Where a 20 mm shaft enters a vacuum valve through its 25 mm rear wall, this part seals and supports it. Taking the wall's outer face as datum, the wall has a 40 mm hole with a recess 47 mm across and 2 mm deep for a 2.62 mm O-ring, and the shaft's 38 mm head comes to 24 mm inside. A PTFE-lined bush, 20 x 23 x 10 mm, sits from 2.5 to 12.5 mm inside, with two 2.5 mm O-rings on the shaft beyond it; outside, the drive pinion's 30 x 55 x 13 mm ball bearing ends at 17 mm, where a housing with a 62 mm bore clamps down and must be able to turn a degree for adjustment. The gate's weight tilts the shaft with 8.7 N m, the inner end is baked at 120 °C without paint or zinc, and 200 are made yearly.

One piece holds bush, shaft seals and bearing. Their seats, the register and the shaft bore are turned in one chucking, so the shaft runs true in its seals. Stainless 303 cuts well and stays bare in vacuum.

The neck is 39.96 mm across and 23 mm long, which leaves 1 mm to the shaft's head. The cup's underside covers the wall's recess and squeezes the 2.62 mm O-ring to 2 mm.

The shaft bore is 20.2 mm, about 0.1 mm clear all round, so the bush carries the shaft and the steel does not rub. Two grooves squeeze the 2.5 mm cords by 22%.

The cup is 17 mm high, level with the bearing, so the housing clamps both. Its floor is 1 mm lower inside a 48 mm circle, so only the bearing's outer ring touches. The round outside, 61.96 mm, lets the housing turn for adjustment and keeps it centred.

The model, in FreeCAD:

```python
"""Feedthrough sleeve."""

import FreeCAD as App
import Part
from FreeCAD import Vector

SHAFT_D = 20
SLEEVE_D, SLEEVE_L, CUP_D, SHAFT_SEALS = 40, 23, 62, (-15.4, -20)
FRONT_BEARING = (30, 55, 4, 17)
FRONT_BUSH = (SHAFT_D, 23, -12.5, -2.5)
SLEEVE_OUTSIDE = [(SLEEVE_D / 2 - 0.6, -SLEEVE_L), (SLEEVE_D / 2 - 0.02, 1.5 - SLEEVE_L), (SLEEVE_D / 2 - 0.02, 0),
                  (CUP_D / 2 - 0.02, 0), (CUP_D / 2 - 0.02, FRONT_BEARING[3] - 0.5), (CUP_D / 2 - 0.5, FRONT_BEARING[3])]
SLEEVE_INSIDE = [(10.1, -SLEEVE_L), (10.1, FRONT_BUSH[2]), (FRONT_BUSH[1] / 2, FRONT_BUSH[2]), (FRONT_BUSH[1] / 2, 2), (12, 3), (24, 3),
                 (24, FRONT_BEARING[2]), (FRONT_BEARING[1] / 2, FRONT_BEARING[2]), (FRONT_BEARING[1] / 2, FRONT_BEARING[3])]
SLEEVE_GROOVES = [(11.93, z, 3.3) for z in SHAFT_SEALS]
profile = SLEEVE_OUTSIDE + SLEEVE_INSIDE[::-1]

points = [Vector(r, 0, z) for r, z in profile]
face = Part.Face(Part.makePolygon(points + points[:1]))
part = face.revolve(Vector(0, 0, 0), Vector(0, 0, 1), 360)

for radius, z, width in SLEEVE_GROOVES:
    part = part.cut(Part.makeCylinder(radius, width, Vector(0, 0, z - width / 2)))

result = part
Part.show(result)
```
